Behind a small humanoid's pelvis sits a live power board, 72 x 72 mm and centred at z = 28, whose leads leave on all four sides, and it needs a shield that also passes on the blow when the 4.5 kg robot falls on its back. With x from the middle, y to the rear and z up from the hip axes, the shield rests on four spacers that end at y = 90.4, at x ±34, z 4 and 52, held by M3 screws; the leads reach back to y = 82. Two foam cushions, 24 wide and 76 high, will be glued to its outside over the screws, and three shields are made a year.

The shield faces live contacts, so it is made of a plastic that does not conduct: 2 mm ABS sheet, laser cut flat and bent hot along two lines. That needs no mould.

The middle is flat out to x = ±46, exactly the outer edges of the cushions, so these lie flat. They sit over the spacers, and a fall on the back goes through foam, sheet and spacers straight into the pelvis, without bending the sheet much.

Beyond the flat, two wings turn forward by 20 degrees with an inside radius of 16 mm. They reach about 71 mm from the middle and cover the leads where they leave the board sideways. Their outer corners are well rounded. The sheet runs from z = -18 to 80, past the board at both ends, and its upper edge dips to 69 in the middle.

The part in CadQuery (millimetres):

```python
"""Rear pad."""

import math
import cadquery as cq

WALL = 2  # of all tubes and most sheet
M3 = 3
FREE = {M3: 3.2}  # clearance holes
IDLER_WIDTH, IDLER_LIP = 4, 1
ROLL_SPACER = 2.1  # under the inner rings, so that each flange lies on its cheek
HIP_FRONT = -24.5
IDLER_GAP = ROLL_SPACER + IDLER_WIDTH - IDLER_LIP - WALL
ROLL_FRONT = HIP_FRONT - IDLER_GAP  # inner faces of the pelvis
ROLL_REAR = ROLL_FRONT + 96
PAD_POST = 20  # the rear pad's spacers
PAD_SCREWS = [(x, z) for x in (-34, 34) for z in (4, 52)]
FLAT, WING, ANGLE, RADIUS = 46, 20, 20, 16
FOOT, TOP, DIP, HOLLOW = -18, 80, 69, 70

inner = ROLL_REAR + WALL + PAD_POST
outer = inner + WALL


def on_bend(radius, angle, along=0):
    """A point of the bend's section, or one further along the wing that leaves it there."""
    a = math.radians(angle)
    return (
        FLAT + radius * math.sin(a) + along * math.cos(a),
        inner - RADIUS + radius * math.cos(a) - along * math.sin(a),
    )


# A flat middle and two wings bent forward
pad = (
    cq.Workplane("XY", origin=(0, 0, FOOT))
    .moveTo(0, inner)
    .lineTo(FLAT, inner)
    .threePointArc(on_bend(RADIUS, ANGLE / 2), on_bend(RADIUS, ANGLE))
    .lineTo(*on_bend(RADIUS, ANGLE, WING))
    .lineTo(*on_bend(RADIUS + WALL, ANGLE, WING))
    .lineTo(*on_bend(RADIUS + WALL, ANGLE))
    .threePointArc(on_bend(RADIUS + WALL, ANGLE / 2), (FLAT, outer))
    .lineTo(0, outer)
    .close()
    .extrude(TOP - FOOT)
    .faces(">X")
    .edges("not |Z")
    .fillet(WING - 3)
    .mirror("YZ", union=True)
)

hollow = (
    cq.Workplane("XZ", origin=(0, inner, 0))
    .center(0, DIP + HOLLOW)
    .circle(HOLLOW)
    .extrude(-WALL)
)
screws = (
    cq.Workplane("XZ", origin=(0, inner, 0))
    .pushPoints(PAD_SCREWS)
    .circle(FREE[M3] / 2)
    .extrude(-WALL)
)

result = pad.cut(hollow).cut(screws)
```
